- Purpose: joins one end of a standing frame's tilting cross bar to the tilt axis, which lies behind the bar.
- Datum: the tilt axis; w forward, u up, y outward from the frame's centre.
- Cross bar: its end face is at y = 170, from w = 29 to 84 and 40 mm high. It has two M8 threads at w = 41 and 72, u = 0.
- Bearing: flanged bronze bush, 18 mm outside, with 8 mm of length behind a flange 22 mm across and 2 mm thick. The flange faces inward.
- A fixed post sleeve ends at y = 167.7, just inside the flange.
- Load: 2,800 N across the axis when the tilt drive stalls, in any direction as the frame tilts through 90°.
- People brush past the outer face.
- 600 a year, used on either side.

The axis is 29 mm behind the bar and the fixed sleeve stands just inboard, so a flat plate on the bar's end face can reach back over the sleeve.

It is laser-cut from 8 mm aluminium, the length of the bush. At the nearer screw the load gives 2,800 N × 41 mm = 115 Nm. A section 8 mm thick and 40 mm high, less an 18 mm countersink, sees about 60 MPa. The plate tapers toward the axis, where bending fades, and keeps at least 4.4 mm of metal round the bore.

The screws work harder than the plate. They sit 31 mm apart, and the one nearer the axis carries about 6.5 kN. Both heads are countersunk, so nothing catches clothing.

A laser-cut hole is not true enough for a pressed bush, so the 18 mm bore is reamed, with a lead-in on the side where the bush enters. The outline is the same above and below the axis, so one part fits both sides. It is tumbled to take off the sharp edges.

CAD program (OpenSCAD, mm):

```openscad
// Pivot cheek. The origin is on the tilt axis, level with the bar's end face (the brief's y = 170): x is w, y runs along u and z points outward.

$fn = 96;

BUSH_D = 18;
BAR_W = [29, 84];
BAR_HEIGHT = 40;
CHEEK_T = 8;
CHEEK_SCREWS = [41, 72];
LEAD_IN = 0.5;  // the chamfer at the mouth of a bore
eps = 0.01;

function heading(from, to) = atan2(to[1] - from[1], to[0] - from[0]);

// The points of a convex outline through corners [x, y, radius], counterclockwise.
function outline(points, steps = 24) = [
    for (k = [0 : len(points) - 1])
        let (
            n = len(points),
            q = points[k],
            r = q[2],
            into = heading(points[(k + n - 1) % n], q),
            out = heading(q, points[(k + 1) % n]),
            turn = (out - into + 360) % 360,
            run = r * tan(turn / 2),
            centre = [q[0], q[1]] - run * [cos(into), sin(into)] + r * [-sin(into), cos(into)]
        )
        for (i = [0 : steps])
            let (t = into + turn * i / steps)
            centre + r * [sin(t), -cos(t)]
];

// A hole with a countersink of 90 degrees, going up from z = 0.
module sunk(d, depth, head) {
    rotate_extrude()
        polygon([
            [0, -eps],
            [head / 2 + eps, -eps],
            [d / 2, (head - d) / 2],
            [d / 2, depth + eps],
            [0, depth + eps]
        ]);
}

// A hole with a lead-in at its mouth.
module bore(d, depth) {
    sunk(d, depth, d + 2 * LEAD_IN);
}

half = BAR_HEIGHT / 2;

difference() {
    linear_extrude(CHEEK_T)
        polygon(outline([
            [BAR_W[1], -half, 2],
            [BAR_W[1], half, 2],
            [22, half, 10],
            [-14, 10, 12],
            [-14, -10, 12],
            [22, -half, 10]
        ]));
    bore(BUSH_D, CHEEK_T);
    for (w = CHEEK_SCREWS)
        translate([w, 0, CHEEK_T])
            mirror([0, 0, 1])
                sunk(8.5, CHEEK_T, 18);
}
```
